Every motor of a small quadcopter stands on one of these, so 200,000 are needed a year. From its mounting face upward it meets a 10 mm plastic pad, 1.3 mm thick, with three M1.4 x 3 screws on a 6.6 mm circle; two bearing bushings with 2 mm bodies, 1.2 mm long, and flanges 2.6 x 0.3 mm, the lower flange flush with the mounting face and the upper one seated at 5.55 mm; a stator with a 3.0 mm bore whose underside belongs at 3.2 mm; and a rotor, 10.5 mm across, whose rim turns at 2.2 mm with an air gap of only 0.18 mm to the stator. Three 0.8 mm wires leave side by side, 0.6 mm above the mounting face and midway between two screws, and the motor's peak torque is 3.4 mN m.

The air gap of 0.18 mm decides how this is made: bushing bore and stator seat must share one axis, so both are turned in one chucking from 6061 aluminium. The ears are then milled, drilled and tapped, and the part is anodised.

A tube of 2.97 mm leaves a thin glue gap in the stator's bore and 0.48 mm of wall round the 2 mm bushing bore. A 3.8 mm shoulder sets the stator at 3.2 mm. Below, a recess of 2.7 x 0.3 mm takes the lower flange flush. Small chamfers lead both bushings in.

The foot is 1.7 mm thick. That is just what a 3 mm screw has left after the pad, and it keeps 0.5 mm under the rotor. Three ears of 1.5 mm radius carry the threads. Between them the foot is scalloped to 2.25 mm from the axis, which saves mass and gives the wires their way out below the rotor.

The part in build123d (millimetres):

```python
"""Motor base."""

import math
from build123d import *

UP = (Align.CENTER, Align.CENTER, Align.MIN)
MOTOR_PCD = 6.6
MOTOR_SCREW = 1.4
BASE_T, BASE_EAR_R, BASE_SCALLOP_R = 1.7, 1.5, 3.5
SHOULDER_D, TUBE_D, TUBE_TOP, BORE_LEAD_IN = 3.8, 2.97, 5.55, 0.1
BUSH_D = 2
FLANGE_T = 0.3
FLANGE_SEAT_D = 2.7
STATOR_LOW = 3.2


def scallop_at():
    """How far from the axis the centre of each scallop between the base's ears lies."""
    r = MOTOR_PCD / 2
    return r / 2 + math.sqrt((BASE_EAR_R + BASE_SCALLOP_R) ** 2 - 0.75 * r ** 2)


def base_outline():
    """Round the base anticlockwise: each ear's start, tip and end, and the deepest point of the scallop that follows."""
    ear, scallop = Vector(MOTOR_PCD / 2, 0), Vector(scallop_at(), 0).rotate(Axis.Z, 60)
    end = ear + (scallop - ear).normalized() * BASE_EAR_R
    points = (Vector(end.X, -end.Y), ear + Vector(BASE_EAR_R, 0), end, scallop - scallop.normalized() * BASE_SCALLOP_R)
    return [[p.rotate(Axis.Z, 120 * k) for p in points] for k in range(3)]


ears = base_outline()
with BuildPart() as base:
    with BuildSketch():
        with BuildLine():
            for (start, tip, end, deep), following in zip(ears, ears[1:] + ears[:1]):
                ThreePointArc(start, tip, end)
                ThreePointArc(end, deep, following[0])
        make_face()
    extrude(amount=BASE_T)
    Cylinder(SHOULDER_D / 2, STATOR_LOW, align=UP)
    Cylinder(TUBE_D / 2, TUBE_TOP, align=UP)
    chamfer(base.edges().sort_by(Axis.Z)[-1], 0.15)
    Hole(BUSH_D / 2)
    Cylinder(FLANGE_SEAT_D / 2, FLANGE_T, align=UP, mode=Mode.SUBTRACT)
    chamfer(base.edges().filter_by(GeomType.CIRCLE).filter_by(lambda edge: edge.radius < BUSH_D / 2 + 0.01), BORE_LEAD_IN)
    with PolarLocations(MOTOR_PCD / 2, 3):
        Hole(MOTOR_SCREW / 2)

result = base.part
```
